- Braces the two upright rail bars of a robot's lift slide against each other.
- It matters most if one of two lift screws fails: the other then pulls 17 kN at 220 mm from the middle, and racks the rails with 3.7 kN m.
- Datum: the middle plane, and the rails' mid-height.
- The bars' back faces lie in one plane. Each bar runs from 192.5 to 262 mm off the middle, and 375 mm up and down. Both can be drilled, but two 17.5 mm bores cross each bar from side to side, 255 and 291 mm below the datum and 20 mm in from its back face.
- A motor with its plugs fills 130 mm to each side of the middle, up to 133 mm below the datum.
- An arm 224 mm wide swings through this plane, down to 75 mm below the datum.
- A rear panel needs two supports, 105 mm each side of the middle and 104 mm below the datum.
- 120 a year.

Motor and arm leave a band only 58 mm high in the middle, from 75 to 133 mm below the datum. The brace has to pass through it, so the plate becomes a portal: two legs on the bars and a header over the motor.

The header fills the band from 80 to 128 mm below, which is 48 mm deep with 5 mm to spare on each side. Beyond the arm's width it rises to 42 mm below, where 86 mm of depth stiffens the corners. The legs are 80 mm wide and run down to 355 mm below, past the motor's plugs.

It is flat, so I laser-cut it from 15 mm S355. Eight M12 screws, four in each bar, spread over 280 mm of height. The second from the bottom, 273 mm below, passes midway between the bar's two bores, with 3 mm of steel left to each. A racking load would work clearance holes loose, so each leg also has a 10 mm dowel, reamed through plate and bar together once the frame is true. Two M8 threads carry the panel's supports.

CAD program (build123d, mm):

```python
"""Tie plate, lying flat: X runs across from the middle plane, Y up from the rails' mid-height, and Z = 0 lies on the bars' back faces."""

from math import asin, atan2, cos, degrees, dist, radians, sin, tan
from typing import NamedTuple
from build123d import *

UP = (0, 0, 1)


def polar(r, angle, centre=(0, 0)):
    return centre[0] + r * cos(radians(angle)), centre[1] + r * sin(radians(angle))


def grid(xs, ys):
    return [(x, y) for x in xs for y in ys]


def on(z, points):
    return [(x, y, z) for x, y in points]


class Eye(NamedTuple):
    """A boss that an outline runs round."""
    x: float
    y: float
    r: float


def course(corners, closed=True):
    """The straight runs [start, end, heading] through corners (x, y), rounded corners (x, y, r) and eyes."""
    def reach(corner):
        return corner.r if isinstance(corner, Eye) else 0

    runs = []
    for a, b in zip(corners, [*corners[1:], *corners[:closed]]):
        way = degrees(atan2(b[1] - a[1], b[0] - a[0]) - asin((reach(b) - reach(a)) / dist(a[:2], b[:2])))
        runs.append([polar(reach(a), way - 90, a), polar(reach(b), way - 90, b), way])
    for before, corner, after in list(zip([runs[-1], *runs], corners, runs))[not closed:]:
        if len(corner) > 2 and not isinstance(corner, Eye):
            back = corner[2] * abs(tan(radians(after[2] - before[2]) / 2))
            before[1], after[0] = polar(-back, before[2], corner), polar(back, after[2], corner)
    return runs


def joined(runs, closed):
    edges = [Edge.make_line(a, b) for a, b, _ in runs]
    for (_, end, way), (start, _, _) in zip(runs, [*runs[1:], *runs[:closed]]):
        if dist(end, start) > 1e-6:
            edges.append(Edge.make_tangent_arc(end, polar(1, way), start))
    return edges


def outline(*corners):
    """A face of lines and arcs, anticlockwise."""
    face = Face(Wire(joined(course(corners), True)))
    return face if face.normal_at().Z > 0 else -face


def plate(face, t, *holes, windows=(), z=0):
    with BuildPart() as part:
        extrude(Pos(0, 0, z) * face, t, dir=UP)
        for window in windows:
            extrude(Pos(0, 0, z) * window, t, dir=UP, mode=Mode.SUBTRACT)
        drill(*holes)
    return part.part


PITCH = {3: 0.5, 4: 0.7, 5: 0.8, 6: 1, 8: 1.25, 10: 1.5, 12: 1.75, 16: 2, 20: 2.5}
CLEARANCE = {3: 3.4, 4: 4.5, 5: 5.5, 6: 6.6, 8: 9, 10: 11, 12: 13.5, 16: 17.5, 20: 24}
COUNTERBORE = {6: 11, 8: 15, 10: 18, 12: 20, 16: 26}
CORE_DRILL = {4: 3.3, 5: 4.2, 8: 6.8, 12: 10.2}
LEAD_IN = 1


class Holes(NamedTuple):
    """Like holes: their mouths, the way these face, and how they are made (drilled, tapped, reamed or bored)."""
    kind: str
    at: list
    out: tuple
    d: float
    depth: float
    through: bool = False
    pitch: float = 0
    sink: tuple = (0, 0)

    @property
    def core(self):
        return CORE_DRILL[self.d] if self.d in CORE_DRILL and self.pitch == PITCH[self.d] else self.d - self.pitch

    @property
    def drilled_to(self):
        return self.depth if self.through else self.depth + {"tapped": 3 * self.pitch, "reamed": 0.6}.get(self.kind, 0)

    def mouths(self):
        return [Plane(p, z_dir=self.out).location for p in self.at]

    def from_behind(self):
        """The same through holes, made from their other end."""
        return self._replace(at=[tuple(Vector(p) - Vector(self.out) * self.depth) for p in self.at], out=tuple(-v for v in self.out))

    def seats(self):
        return [mouth * Pos(0, 0, -self.sink[1]) for mouth in self.mouths()]

    def threads(self):
        return [{"male": False, "d": self.d, "pitch": self.pitch, "from": list(p), "to": list(Vector(p) - Vector(self.out) * self.depth)} for p in self.at]


def tapped(at, out, m, depth, through=False, pitch=0):
    return Holes("tapped", at, out, m, depth, through, pitch or PITCH[m])


def passing(at, out, m, depth, sink=0):
    return Holes("drilled", at, out, CLEARANCE[m], depth, True, sink=(COUNTERBORE[m], sink) if sink else (0, 0))


def reamed(at, out, d, depth, through=False):
    return Holes("reamed", at, out, d, depth, through)


def drill(*tables):
    for holes in tables:
        r, depth = holes.d / 2, holes.depth
        wall = [(r + LEAD_IN, 0), (r, -LEAD_IN)] if holes.kind == "bored" else [(r, 0)]
        if holes.sink[1]:
            wall = [(holes.sink[0] / 2, 0), (holes.sink[0] / 2, -holes.sink[1]), (r, -holes.sink[1])]
        wall.append((r, -depth))
        if holes.drilled_to > depth:
            pilot = holes.core / 2 if holes.kind == "tapped" else r - 0.1
            wall += [(pilot, -depth), (pilot, -holes.drilled_to)]
        cutter = Solid.revolve(Face(Wire.make_polygon([(x, 0, z) for x, z in [(0, 0), *wall, (0, wall[-1][1])]])), 360, Axis.Z)
        add([mouth * cutter for mouth in holes.mouths()], mode=Mode.SUBTRACT)


RAIL_Y = 220
TIE_T, TIE_Y, TIE_BOLTS_Z, TIE_DOWEL_Z, TIE_POSTS_Z = 15, 245, (-340, -273, -120, -60), -200, -104  # heights from the lift rails' middle
BACK_POSTS_Y = (-105, 105)
TIE_HALF = [(165, -355, 5), (TIE_Y, -355, 5), (TIE_Y, -42, 5), (145, -42, 10), (118, -80, 15)]
TIE_PLAN = [(165, -128, 25), *TIE_HALF, *[(-y, z, r) for y, z, r in reversed(TIE_HALF)], (-165, -128, 25)]
TIE_HOLES = passing(on(TIE_T, grid((-RAIL_Y, RAIL_Y), TIE_BOLTS_Z)), UP, 12, TIE_T)
TIE_DOWEL_HOLES = reamed(on(TIE_T, grid((-RAIL_Y, RAIL_Y), [TIE_DOWEL_Z])), UP, 10, TIE_T, True)
TIE_POST_HOLES = tapped(on(TIE_T, grid(BACK_POSTS_Y, [TIE_POSTS_Z])), UP, 8, TIE_T, True)

result = plate(outline(*TIE_PLAN), TIE_T, TIE_HOLES, TIE_DOWEL_HOLES, TIE_POST_HOLES)
```
